Two upright aluminium plates in a robot's lift drive, one carrying the motor and the other the lift shafts, stand 20 mm apart where they overlap, and this part fills the gap so that they can be bolted together. Four M10 screws pass through on a 20 mm square, each clamping with about 27 kN; the overlap is 48 mm square, and the screw pattern's middle lies 22 mm from its top edge and from one side. The lift's thrust tries to slide the plates along each other with 7.7 kN, in 800 robots a year.

The joint has to carry 7.7 kN by friction. Four screws at 27 kN and a friction of 0.15 hold 4 × 27 × 0.15 = 16 kN, about twice the thrust, provided the spacer doesn't creep or tilt.

Four loose sleeves would fill the gap too, but each could lean by itself, and they are awkward to hold during assembly. I use one solid block, 44 mm square and 20 mm thick. It ends flush with the overlap's top edge and side, and spreads the 108 kN of clamping over about 1,540 mm², or 70 MPa. 6061-T6 takes that easily.

The outline is laser-cut from plate with 4 mm corners. The four 11 mm holes leave the screws free, since they clamp and don't locate.

CAD program (build123d, mm):

```python
"""Stand spacer."""

from build123d import *

BEARING_X = 104
STAND_T = 20
LAP_PITCH = 20
LAP_W = 44
STAND_X = 64
CLEAR = {3: 3.4, 4: 4.5, 5: 5.5, 6: 6.6, 8: 9, 10: 11}
CUT = Mode.SUBTRACT
SIDES = (1, -1)


def square_of(w, h, c=(0, 0)):
    return [(c[0] + s * w / 2, c[1] + t * h / 2) for s in SIDES for t in SIDES]


def drills(points, d, depth, on=Plane.XY):
    return [on * Solid.make_cylinder(d / 2, depth, Plane((*p, -depth))) for p in points]


def holes(points, d, depth, on=Plane.XY):
    """Holes that go depth below the plane."""
    add(drills(points, d, depth, on), mode=CUT)


def slab(w, h, z0, z1, r=0, at=(0, 0), mode=Mode.ADD, taper=0):
    with BuildSketch(Plane.XY.offset(z0)) as face:
        with Locations(at):
            RectangleRounded(w, h, r) if r else Rectangle(w, h)
    return extrude(face.sketch, amount=z1 - z0, taper=taper, mode=mode)


LAP_T, LAP_HOLES = BEARING_X - STAND_X - STAND_T, square_of(LAP_PITCH, LAP_PITCH)

with BuildPart() as spacer:
    slab(LAP_W, LAP_W, 0, LAP_T, 4)
    holes(LAP_HOLES, CLEAR[10], LAP_T, Plane.XY.offset(LAP_T))

result = spacer.part
```
